This bracket carries one corner of a spraying drone's tank on a leg. The leg is an 18 mm tube leaning 15° outward on its way down. From the point where its axis crosses the level of the tank's seat, the tank's M6 thread lies 38 mm inboard, opening downward 5 mm above the seat; round it the tank has a conical recess for a plug 19 mm across at the seat and 16 mm at 5 mm height. The leg has an M4 cross hole, fore and aft, 2 mm further up its axis. Tank, liquid and battery press down with about 100 N per corner at full lift. The tank's moulded seats vary by about a millimetre, and everything gets wet with pesticide. Needed: 400 a year.

A level arm on a leaning tube suits powder-printed PA12, with no tool and no angled set-ups.

The arm is 20 mm wide, 9 mm deep at the tank bolt and 15 mm deep at the leg. Near the leg, 100 N × 26 mm over 750 mm³ gives 3.5 MPa, low enough for a plastic under steady load.

A cone, 19 mm at its foot and 5 mm high, enters the tank's recess. It takes side loads off the bolt and lets the tank tie the legs together. The M6 bolt passes through a steel sleeve in a 9.2 mm hole, so its preload does not creep away.

The barrel grips the leg over 44 mm. A 1.5 mm slit on the outboard side and two M3 screws draw it tight, and the M4 cross bolt keeps it from sliding if that grip relaxes. The slit also lets the clamp pass along the tube during assembly.

The part in CadQuery (millimetres):

```python
"""Tank clamp."""

import math
import cadquery as cq

CLEAR = {3: 3.4, 4: 4.5, 5: 5.5, 6: 6.6}
ARM_Z = 559
BAY = 20  # half the gap between the two plates of the drone's frame; the legs are fixed under the lower one
PLATE_T = 2
SKID_X = 242
SKID_Z = 16
LEG_D = 18
LEG_LEAN = 15
LEG_TOP_Z = ARM_Z - BAY - PLATE_T
LEG_GRIP = 24
LEG_BOLT = 30
TANK_Z = 225
TANK_BOLT_X = 148
PILOT_D = 19
PILOT_TOP_D = 16
PILOT_H = 5
CLAMP_SLEEVE_D = 9
LEG_SPAN = (LEG_TOP_Z - SKID_Z) / math.cos(math.radians(LEG_LEAN))
CLAMP_S = (TANK_Z - SKID_Z) / math.cos(math.radians(LEG_LEAN))
CLAMP_X = SKID_X - (TANK_Z - SKID_Z) * math.tan(math.radians(LEG_LEAN))
LEG_BOLTS = (LEG_BOLT, CLAMP_S + 2, LEG_SPAN - LEG_BOLT)  # along the leg, from the axis of the landing skid at its foot

lean = math.radians(LEG_LEAN)
LEG_OUT = (math.cos(lean), 0, math.sin(lean))
LEG_WAY = (-math.sin(lean), 0, math.cos(lean))
ACROSS = cq.Plane(origin=(0, 0, 0), xDir=LEG_OUT, normal=LEG_WAY)  # square to the leg
SIDE = cq.Plane(origin=(0, 0, 0), xDir=LEG_OUT, normal=(0, -1, 0))  # y runs up the leg

PINCH_X, PINCH_W, CLAMP_PINCH, CLAMP_T = 15.5, 11, (-5, 21), 9

bolt_x = TANK_BOLT_X - CLAMP_X
bolt_s = LEG_BOLTS[1] - CLAMP_S

sleeve = cq.Workplane(ACROSS).workplane(offset=-16).circle((LEG_GRIP - 0.6) / 2).extrude(44)
arm = (
    cq.Workplane("XZ")
    .polyline([(0, 0), (bolt_x - 10, 0), (bolt_x - 10, -CLAMP_T), (bolt_x + 8, -CLAMP_T), (-12, -15), (3, -15)])
    .close()
    .extrude(10, both=True)
)
pilot = cq.Workplane(obj=cq.Solid.makeCone(PILOT_D / 2, PILOT_TOP_D / 2, PILOT_H, pnt=cq.Vector(bolt_x, 0, 0)))
bolt_boss = cq.Workplane(SIDE).center(0, bolt_s).circle(10 / 2).extrude(LEG_GRIP / 2, both=True)
pinch_lugs = (
    cq.Workplane(SIDE)
    .pushPoints([(PINCH_X - 3, s) for s in CLAMP_PINCH])
    .rect(15, 9)
    .extrude(PINCH_W / 2, both=True)
)

leg_hole = cq.Workplane(ACROSS).workplane(offset=-30).circle(LEG_D / 2).extrude(70)
slit = cq.Workplane(SIDE).center(15, 0).rect(20, 70).extrude(1.5 / 2, both=True)
bolt_hole = cq.Workplane(SIDE).center(0, bolt_s).circle(4.3 / 2).extrude(LEG_GRIP / 2, both=True)
pinch_holes = (
    cq.Workplane(SIDE)
    .pushPoints([(PINCH_X, s) for s in CLAMP_PINCH])
    .circle(CLEAR[3] / 2)
    .extrude(PINCH_W / 2, both=True)
)
# a steel sleeve takes the bolt's preload
sleeve_hole = (
    cq.Workplane("XY", origin=(bolt_x, 0, PILOT_H))
    .circle((CLAMP_SLEEVE_D + 0.2) / 2)
    .extrude(-(PILOT_H + CLAMP_T))
)

result = (
    sleeve.union(arm)
    .union(pilot)
    .union(bolt_boss)
    .union(pinch_lugs)
    .cut(leg_hole)
    .cut(slit)
    .cut(bolt_hole)
    .cut(pinch_holes)
    .cut(sleeve_hole)
)
```
